- Swings three earthing blades of a 10 kV switch through 90°, by hand.
- Lengths are from the shaft's middle, both ways.
- It turns in two bushes of 25.06 bore, which reach from 363.5 to 383.5 mm.
- The blades' arms sit at -220, 0 and 220.
- A crank's hub, 30 long and 25 in bore, follows outside each bush, from 384 to 414. An 8 mm pin holds it at 394, square to the crank. Both cranks point the same way.
- One crank is driven by a hand lever, 350 long, through a 1:1 linkage. At most 250 N act on the lever.
- The other crank is pulled by a spring in a plane at 440. It pulls hardest, 1200 N, when it lies along the crank. The spring is 40 across and sweeps over the shaft's end.
- Indoors, seldom moved. 40 a year.

Stock round bar needs little work here: it is sawn to 830 mm, ground to 24.94 for the bushes and cross-drilled twice. The material is S355, zinc-plated once the arms are welded on.

The hand brings 250 x 0.35 = 87.5 N·m. Beside a pin's hole about 2220 mm³ of torsional modulus remain, so the stress is 87,500 / 2220 = 39 MPa. If all of it went to the far crank, the shaft would twist by 87,500 x 788 / (80,000 x 37,980) = 0.023 rad, or 1.3°, so the blades move nearly together.

The spring bends the end that sticks out: 1200 x 57 / 1520 = 45 MPa at the bush. Its pull peaks along the crank. The pin's hole is square to that and lies in the middle of the bending, where it costs least.

Each end stops at 415. That covers the hub and stays 5 mm clear of the spring as it sweeps past.

The part in OpenSCAD (millimetres):

```openscad
// Earth shaft.

$fn = 96;

SIDES = [-1, 1];
CHEEK_X = 380;
SHAFT_D = 25;
SHAFT_PLAY = 0.06;
SHAFT_L = 830;
THROW = 90;
HUB_D = 50;
CROSS_PIN = 8;
CROSS_PIN_Z = 10;
CRANK_X = CHEEK_X + 4;
TOGGLE_ANGLE = 90 + THROW / 2;
EARTH_CRANKS = [for (side = SIDES) [side * (CRANK_X + CROSS_PIN_Z), TOGGLE_ANGLE]];

// For a crank's spring pin, square to the crank.
module cross_hole(z, degrees = 0, d = CROSS_PIN) {
    translate([0, 0, z])
        rotate([0, 90, degrees + 90])
            cylinder(d = d, h = 2 * HUB_D, center = true);
}

difference() {
    cylinder(d = SHAFT_D - SHAFT_PLAY, h = SHAFT_L, center = true);
    for (crank = EARTH_CRANKS)
        cross_hole(crank[0], crank[1]);
}
```
